A drone's signal board needs a lid that also carries two instruments on its back. Datum: the middle of the lower rim; x forward, y left, z up.

- Below: a deck with a 3 mm sponge sheet, to be squeezed to 2 mm and no further. Tapping screws of 3.5 mm come up at (±25, ±84).
- Board: 56 × 156 × 1.6 mm, upper face at z 14.6, held from below by 2.9 mm tapping screws at x −22 and 6, y ±72.
- Eight plugs, 15 wide and 13 high at 19 mm pitch, leave forward under the board.
- On top: a flight controller, 52 × 72 mm at y −42, stuck on a pad; a radio, 52 × 60 mm at y 44, with 2.9 mm tapping screws at (0, 8) and (0, 80).
- Damp air and drips. 300 a year.

So many screw points at set heights call for a moulding. In ASA it is a box of 66 × 184 × 25 mm, with 2.5 mm walls and 1° of draft outside.

Everything hangs from the roof. Bosses of 6.5 mm run down to the rim for the deck screws, tied to the front and rear walls by thin ribs. Shorter ones of 5.8 mm end at z 14.6 and seat the board. Two more take the radio's screws from above. All are blind, so no screw lets water through the roof.

Eight notches in the front wall, 16 mm wide at the rim and 13.2 high, leave room beside each plug for a bead of silicone: 0.5 mm at the rim and, as their sides have 1° of draft, 0.27 mm at the plug's top.

A foot at each end, 20 mm long, reaches 2 mm below the rim and stands on the deck. It stops the squeeze at 2 mm. The screws are driven only until both feet stand firm: they sit 15 mm beyond the feet's ends, and driven harder they would bend the corners down or strip their holes in the ASA.

CAD program (FreeCAD, mm):

```python
"""Hub housing."""

import FreeCAD as App
import Part
from FreeCAD import Vector
from math import radians, tan

WALL = 2.5
GASKET_T = 2
TAPPING_PILOT = 2.8
SMALL_PILOT = 2.4
BOX_L = 66
BOX_W = 184
BOX_H = 25
BOX_SCREW = (25, 84)
BOX_FOOT = (20, 2.6)
PLUGS = 8
PLUG_PITCH = 19
PLUG_W = 15
PLUG_H = 13
BOARD_T = 1.6
HUB_BOARD_HOLE = (-22, 6, 72)
MODULE_V = 44
MODULE_SCREW = 36


def grid(x, y):
    return [(i * x, j * y) for i in (-1, 1) for j in (-1, 1)]


def rectangle(x, y, length, width, z, r=0):
    """A wire around (x, y) at height z, with corners of radius r."""
    a, b = length / 2 - r, width / 2 - r
    corners = [Vector(x + i * a, y + j * b, z) for i, j in ((1, 1), (-1, 1), (-1, -1), (1, -1))]
    if r == 0:
        return Part.makePolygon(corners + corners[:1])
    arcs = [Part.makeCircle(r, c, Vector(0, 0, 1), 90 * k, 90 * k + 90) for k, c in enumerate(corners)]
    edges = []
    for arc, following in zip(arcs, arcs[1:] + arcs[:1]):
        start = arc.valueAt(arc.LastParameter)
        end = following.valueAt(following.FirstParameter)
        edges += [arc, Part.makeLine(start, end)]
    return Part.Wire(edges)


def prism(x, y, length, width, height, taper, r=0):
    """A block from z = 0 to height, which narrows by taper degrees on each side."""
    inset = abs(height) * tan(radians(taper))
    base = rectangle(x, y, length, width, 0, r)
    end = rectangle(x, y, length - 2 * inset, width - 2 * inset, height, r - inset if r else 0)
    return Part.makeLoft([base, end], True, True)


def cone(point, z, d, height, taper, direction=1):
    """A cone of diameter d at its place, which widens by taper degrees over height along z."""
    return Part.makeCone(d / 2, d / 2 + height * tan(radians(taper)), height,
                         Vector(point[0], point[1], z), Vector(0, 0, direction))


PLUG_V = [(k - (PLUGS - 1) / 2) * PLUG_PITCH for k in range(PLUGS)]
HUB_BOARD_SCREWS = [(u, s * HUB_BOARD_HOLE[2]) for u in HUB_BOARD_HOLE[:2] for s in (-1, 1)]
MODULE_SCREWS = [(0, MODULE_V + s * MODULE_SCREW) for s in (-1, 1)]

roof, seat, pilot, (foot_l, foot_t) = BOX_H - WALL, PLUG_H + BOARD_T, 8.6, BOX_FOOT

housing = prism(0, 0, BOX_L, BOX_W, BOX_H, 1, 5)
feet = []
for reach, height in ((foot_t, -GASKET_T), (foot_t + 1, foot_t)):
    v = (BOX_W + 2 * foot_t + 0.4 - reach) / 2
    feet += [prism(0, s * v, foot_l, reach, height, 1) for s in (-1, 1)]
housing = housing.multiFuse(feet).removeSplitter()

cavity = prism(0, 0, BOX_L - 2 * WALL, BOX_W - 2 * WALL, roof, 0.7, 2.5)
ribs = [prism(x, y, 10, 1.2, roof, -0.7) for x, y in grid(BOX_SCREW[0] + 5, BOX_SCREW[1])]
housing = housing.cut(cavity.cut(ribs))

bosses = [cone(p, 0, 6.5, roof + 1, 0.7) for p in grid(*BOX_SCREW)]
bosses += [cone(p, seat, 5.8, roof + 1 - seat, 0.7) for p in HUB_BOARD_SCREWS + MODULE_SCREWS]
housing = housing.multiFuse(bosses).removeSplitter()

housing = housing.cut([prism(BOX_L / 2, v, 4 * WALL, PLUG_W + 1, PLUG_H + 0.2, 1) for v in PLUG_V])

pilots = [cone(p, roof, TAPPING_PILOT - 0.25, roof, 0.6, -1) for p in grid(*BOX_SCREW)]
pilots += [cone(p, seat + pilot, SMALL_PILOT - 0.1, pilot, 0.6, -1) for p in HUB_BOARD_SCREWS]
pilots += [cone(p, BOX_H - pilot, SMALL_PILOT - 0.1, pilot, 0.6) for p in MODULE_SCREWS]
housing = housing.cut(pilots)

result = housing.removeSplitter()
Part.show(result)
```
